The lid closes a hydraulic tank's cleaning neck and carries its fittings. The neck's flange is 130 × 352 mm, with M8 threads right through it, inside the neck's wall, at 52 mm fore and aft and at 54 and 163 mm to each side of the centre.

Three fittings stand on the lid. The return filter, 1.8 kg, has a 70 mm body 92 mm to the right and two M8 screws 52 mm to either side of its own centre. The filler has a 40 mm body 92 mm to the left and 6 mm aft, with two M8 screws at 40 mm. A level sensor screws into a welded boss of 32 mm diameter in the middle. The tank sees 0.1 bar and heavy vibration, and 60 lids a year are wanted.

Filter, filler and sensor sit on one plate, so the lid can come off with all three in place. It is laser-cut from 8 mm S355 in the flange's outline, 130 × 352 mm, with eight 9 mm clearance holes.

The thickness comes from the fittings: their four M8 screws are tapped straight into the lid and get one diameter of thread. These holes go through to the oil, so sealing washers belong under the heads. The flange's eight threads are open to the tank as well, so the lid's own screws get the same washers.

The openings are 72 mm for the filter, 42 mm for the filler and 32.4 mm for the sensor's boss. Between the filter's opening and the boss lies one tapped hole, with 12 mm of steel to the filter's opening and 20 mm to the boss. The plate is drilled and tapped before the boss is welded in.

CAD program (CadQuery, mm):

```python
"""Tank lid, x forward and y to the left; its centre lies at (551, 0) and its underside at z = 0."""

import cadquery as cq

WELD_GAP = 0.4
CLEAR = {3: 3.4, 4: 4.5, 5: 5.5, 6: 6.6, 8: 9, 10: 11, 12: 13.5, 16: 17.5}  # ISO 273
TANK_PLATE_T = 8
DOME_AT = (551, 0)
DOME = (130, 352, 77)
TANK_LID_SCREWS = [(x, y) for x in (-52, 52) for y in (-163, -54, 54, 163)]
TANK_BOSS_D = 32
FILTER_AT = (551, -92)
FILLER_AT = (545, 92)
SENSOR_AT = (551, 0)

FITTING_SPANS = {"Return filter": (FILTER_AT, 52), "Filler breather": (FILLER_AT, 40)}

result = (
    cq.Workplane("XY", origin=(*DOME_AT, 0))
    .box(*DOME[:2], TANK_PLATE_T, centered=(True, True, False))
    .edges("|Z")
    .fillet(1)
    .faces(">Z")
    .workplane(origin=(0, 0, 0))
    .pushPoints([(DOME_AT[0] + x, DOME_AT[1] + y) for x, y in TANK_LID_SCREWS])
    .hole(CLEAR[8])
    .pushPoints([FILTER_AT])
    .hole(72)
    .pushPoints([FILLER_AT])
    .hole(42)
    .pushPoints([SENSOR_AT])
    .hole(TANK_BOSS_D + WELD_GAP)
    .pushPoints([(x, y + side * span) for (x, y), span in FITTING_SPANS.values() for side in (-1, 1)])
    .hole(8)  # M8
)
```
